This bracket hangs the left gearmotor and wheel of a small outdoor rover under its deck. Datum: the motor's shaft axis at the deck's edge; x rearward, z up.

The deck's underside is at z = 32. Two M4 screws come down through it at x = -70 and x = -13, 11 mm inboard of the edge, and reach 8.2 mm below it. The gearbox, 37 mm across, comes from inboard with its centre at x = -7 and its face 4 mm outboard of the edge. Its M3 threads are at (-7, ±15.5) and (-20.4, ±7.75). A 12 mm boss and the shaft go on outboard.

A cover plate lies on a flat face 12 mm outboard of the edge, with M3 screws at x = -49 and 29, z = 19 and -24. Its motor screws reach 11 mm inboard from that face. The wheel's middle is 35.5 mm outboard, and a fall puts 100 N up into it. We build 20 a year.

The wheel's blow has to reach the deck screws: 100 N x 35.5 mm = 3.6 N m at the deck's edge. The rear screw is the nearer one to the shaft, so I put a saddle round it, 24 mm wide and 12.5 mm deep. That gives 3,550 / 625 mm³ = 5.7 MPa. It clears the gearbox by 1 mm, so this is all the depth there is.

I print it in PETG on its outer face, so that the layers run along the wall. The saddle is then pulled across its layers, which is why I keep that stress low.

The wall is 90 mm long and 12 mm thick, but pocketed from inboard to a 2 mm skin with ribs and corner pads. Round the motor it stays solid. The gearbox sits in a recess 4 mm deep, and the 8 mm left under it lets the screws enter its threads by 3 mm.

The front screw lies 15 mm ahead of the wall. A hollow, rounded knee with a 1.8 mm shell carries the flange out to it. Both screws get 5.6 mm holes for brass heat-set inserts.

The part in CadQuery (millimetres):

```python
"""Left bracket."""

import math
import cadquery as cq

LEFT, RIGHT = -1, 1
M3_CLEAR = 3.4
LEAD_IN = 0.3
DECK_W = 172
DECK_UNDER = 82
BRACKET_BOLTS_X, BRACKET_BOLT_Y = (217, 274), 75
WHEELBASE = 287
REAR_R = 50
GEARBOX_D = 37
SHAFT_OFFSET = 7
MOTOR_PCD = 31
MOTOR_PILOT_L = 4
MOTOR_HOLES = [(-SHAFT_OFFSET + MOTOR_PCD / 2 * math.cos(a), MOTOR_PCD / 2 * math.sin(a)) for a in map(math.radians, range(30, 360, 60))]
MOTOR_SCREWS = MOTOR_HOLES[1:5]
PLATE_L = 90
PLATE_H = 55
PLATE_X = -10
PLATE_Z = -2.5
PLATE_INSET = 6
PLATE_CORNER = 1.5
HUB_HOLE_D = 18
PLATE_BOLTS = [(PLATE_X + i * (PLATE_L / 2 - PLATE_INSET), PLATE_Z + k * (PLATE_H / 2 - PLATE_INSET)) for i in (-1, 1) for k in (-1, 1)]
BRACKET_T, BRACKET_WALL, BRACKET_BELOW = 12, 2, 28.5
FLANGE_T, FLANGE_W, FLANGE_FRONT, KNEE_H, KNEE_R, KNEE_T = 4, 18, 210, 38, 20, 1.8
SADDLE_L, SADDLE_H = 24, 12.5
BRACKET_WINDOWS = [(x, z, length, height) for x, length in ((-41, 20), (24, 14)) for z, height in ((7.5, 10), (-10, 14))]  # behind the face plate
M4_INSERT_HOLE = 5.6
INSERT_BOSS_D = 12
INSERT_BOSS_L = 10


def handed(part, side):
    return part if side == RIGHT else part.mirror("XZ")


def rounded_block(points, length, height, radius, depth):
    return cq.Workplane("XZ").pushPoints(points).rect(length, height).extrude(-depth).edges("|Y").fillet(radius)


side = LEFT

top, nose, wall_front = DECK_UNDER - REAR_R, FLANGE_FRONT - WHEELBASE, PLATE_X - PLATE_L / 2
front_bolt, rear_bolt = ((x - WHEELBASE, BRACKET_BOLT_Y - DECK_W / 2, top) for x in BRACKET_BOLTS_X)

bracket = rounded_block([(PLATE_X, (top - BRACKET_BELOW) / 2)], PLATE_L, top + BRACKET_BELOW, PLATE_CORNER, BRACKET_T)

# pockets round the motor's pad
pocket_depth = BRACKET_T - BRACKET_WALL
pockets = (
    rounded_block(
        [(PLATE_X, (top - FLANGE_T - BRACKET_BELOW + BRACKET_WALL) / 2)],
        PLATE_L - 2 * BRACKET_WALL,
        top - FLANGE_T + BRACKET_BELOW - BRACKET_WALL,
        2,
        pocket_depth,
    )
    .cut(cq.Workplane("XZ").moveTo(-SHAFT_OFFSET, 0).circle(GEARBOX_D / 2 + BRACKET_WALL).extrude(-pocket_depth))
    .cut(cq.Workplane("XZ").moveTo(-SHAFT_OFFSET, 0).rect(2 * BRACKET_WALL, 2 * top).extrude(-pocket_depth))
    .cut(cq.Workplane("XZ").moveTo(rear_bolt[0], top / 2).rect(SADDLE_L, top).extrude(-pocket_depth))
    .cut(cq.Workplane("XZ").rect(2 * PLATE_L, BRACKET_WALL).extrude(-pocket_depth))
    .cut(rounded_block([(x + math.copysign(3, x), z + math.copysign(3, z)) for x, z in PLATE_BOLTS], 15, 15, 4, pocket_depth))
)
bracket = bracket.cut(pockets)

for x, z, length, height in BRACKET_WINDOWS:
    bracket = bracket.cut(rounded_block([(x, z)], length, height, 3, BRACKET_T))

front, rear = rear_bolt[0] - SADDLE_L / 2, rear_bolt[0] + SADDLE_L / 2
flange = (
    cq.Workplane("XZ")
    .polyline([(nose, top), (nose, top - FLANGE_T), (front, top - FLANGE_T), (front, top - SADDLE_H), (rear, top - SADDLE_H), (rear, top)])
    .close()
    .extrude(FLANGE_W)
    .edges(cq.selectors.NearestToPointSelector((front, -FLANGE_W / 2, top - FLANGE_T)))
    .fillet(4)
)
bracket = bracket.union(flange)


# a rounded, hollow knee carries the flange's nose
def knee(inset, roof):
    return (
        cq.Workplane("XZ", origin=(0, KNEE_T - inset, 0))
        .moveTo(nose + inset, top - KNEE_H + inset)
        .rect(wall_front + BRACKET_WALL - nose - inset, KNEE_H - roof - inset, centered=False)
        .extrude(FLANGE_W + KNEE_T)
        .edges("|Y and <X and <Z")
        .fillet(KNEE_R - inset)
    )


bracket = bracket.union(knee(0, 0)).cut(knee(KNEE_T, FLANGE_T))

bracket = (
    bracket.copyWorkplane(cq.Workplane("XZ"))
    .pushPoints([(-SHAFT_OFFSET, 0)])
    .hole(GEARBOX_D + 0.4, MOTOR_PILOT_L)
    .pushPoints([(0, 0)])
    .hole(HUB_HOLE_D)
    .pushPoints(PLATE_BOLTS + MOTOR_SCREWS)
    .hole(M3_CLEAR)
)

bracket = bracket.union(cq.Workplane("XY", origin=front_bolt).circle(INSERT_BOSS_D / 2).extrude(-INSERT_BOSS_L))
bracket = (
    bracket.copyWorkplane(cq.Workplane("XY", origin=(0, 0, top)))
    .pushPoints([front_bolt[:2], rear_bolt[:2]])
    .cskHole(M4_INSERT_HOLE, M4_INSERT_HOLE + 2 * LEAD_IN, 90, INSERT_BOSS_L)
)

result = handed(bracket, side)
```
